- Two cables, 8 and 6 mm thick, cross under a turning plate above a gear. This part keeps them up and turns with the plate.
- Datum: the plate's underside (z = 0, down negative); radius from the turning axis.
- The cables start at a plug that ends at radius 44, and turn up through a window between radii 203 and 249.
- The plate has M4 threads at radii 82 and 200, 18 mm either side of the cables' line.
- The gear ring turns too. From radius 96 to 128 it leaves a slot 24 mm wide and 13 mm deep.
- Fixed guard below: its rim is at z = -16. Gear teeth: top at z = -18.
- Load: the cables' weight and stiffness only.
- Dry, some grease. 100 a year.

Height is scarce, so the duct is a thin channel that uses the plate as its lid. Bent from 1 mm DC01, it is 20 mm wide and 11.5 mm deep outside, which leaves 18 x 10.5 mm inside. The two cables need 14 mm side by side.

It passes the ring's slot with 2 mm at each side and 1.5 mm below, clears the guard's rim by 4.5 mm and the teeth by 6.5 mm. Steel keeps the wall thin and does not mind a brush of grease.

The channel runs from radius 64 to 222, so the cables are covered over the whole gear and free to bend upward at the window. Four ears, each 20 mm long, fold out at the screws. Between them the channel's edges end 2.5 mm below the plate, which saves width where the slot is tight.

The model, in build123d:

```python
"""Cable duct. Shuts the conveyor's cables in under the plate, over the gears. x runs outward, and z = 0 lies on the plate"""

import math
from build123d import *

DUCT_FROM, DUCT_TO, DUCT_W, DUCT_H, DUCT_T = 64, 222, 20, 11.5, 1  # the cable duct under the plate
DUCT_EARS, DUCT_EAR, DUCT_SCREW = (82, 200), 20, 18
CLEAR = {3: 3.4, 4: 4.5, 5: 5.5, 6: 6.6, 8: 9}
SIDES = (1, -1)
HANGING = (Align.CENTER, Align.CENTER, Align.MAX)


def level(z):
    return Plane.XY.offset(z)


def holes(plane, points, d, depth):
    """Holes that start on the plane and go in against its normal."""
    with Locations(plane), Locations(*points):
        Cylinder(d / 2, depth, align=HANGING, mode=Mode.SUBTRACT)


def block(x, y, z, mode=Mode.ADD):
    """A box between two values on each axis."""
    with Locations((sum(x) / 2, sum(y) / 2, sum(z) / 2)):
        Box(abs(x[1] - x[0]), abs(y[1] - y[0]), abs(z[1] - z[0]), mode=mode)


def folded(plane, points, t, radius):
    """The section of a bent sheet: points along its middle, its thickness and its inside radius."""
    points = [Vector(p) for p in points]
    ways = [(b - a).normalized() for a, b in zip(points, points[1:])]
    normals = [Vector(-w.Y, w.X) for w in ways]
    with BuildSketch(plane) as sketch:
        with BuildLine():
            for off in (t / 2, -t / 2):
                last = points[0] + normals[0] * off
                for k, corner in enumerate(points[1:-1]):
                    turn = math.atan2(ways[k].cross(ways[k + 1]).Z, ways[k].dot(ways[k + 1]))
                    back = (radius + t / 2) * math.tan(abs(turn) / 2)
                    start, end = corner - ways[k] * back + normals[k] * off, corner + ways[k + 1] * back + normals[k + 1] * off
                    Line(last, start)
                    TangentArc(start, end, tangent=ways[k])
                    last = end
                Line(last, points[-1] + normals[-1] * off)
            for end in (0, -1):
                Line(points[end] + normals[end] * t / 2, points[end] - normals[end] * t / 2)
        make_face()
    return sketch.sketch


DUCT_HOLES = [(r, s * DUCT_SCREW) for r in DUCT_EARS for s in SIDES]

mid, wall, ear = DUCT_T / 2, (DUCT_W - DUCT_T) / 2, DUCT_SCREW + 6
with BuildPart() as duct:
    section = [(-ear, -mid), (-wall, -mid), (-wall, mid - DUCT_H), (wall, mid - DUCT_H), (wall, -mid), (ear, -mid)]
    extrude(folded(Plane.YZ.offset(DUCT_FROM), section, DUCT_T, DUCT_T), amount=DUCT_TO - DUCT_FROM, dir=(1, 0, 0))
    ends = [DUCT_FROM, *[r + s * DUCT_EAR / 2 for r in DUCT_EARS for s in (-1, 1)], DUCT_TO]
    for span in zip(ends[::2], ends[1::2]):
        block(span, (-ear, ear), (-2 * DUCT_T - 0.5, 0), Mode.SUBTRACT)
    holes(level(0), DUCT_HOLES, CLEAR[4], DUCT_T)

result = duct.part
```
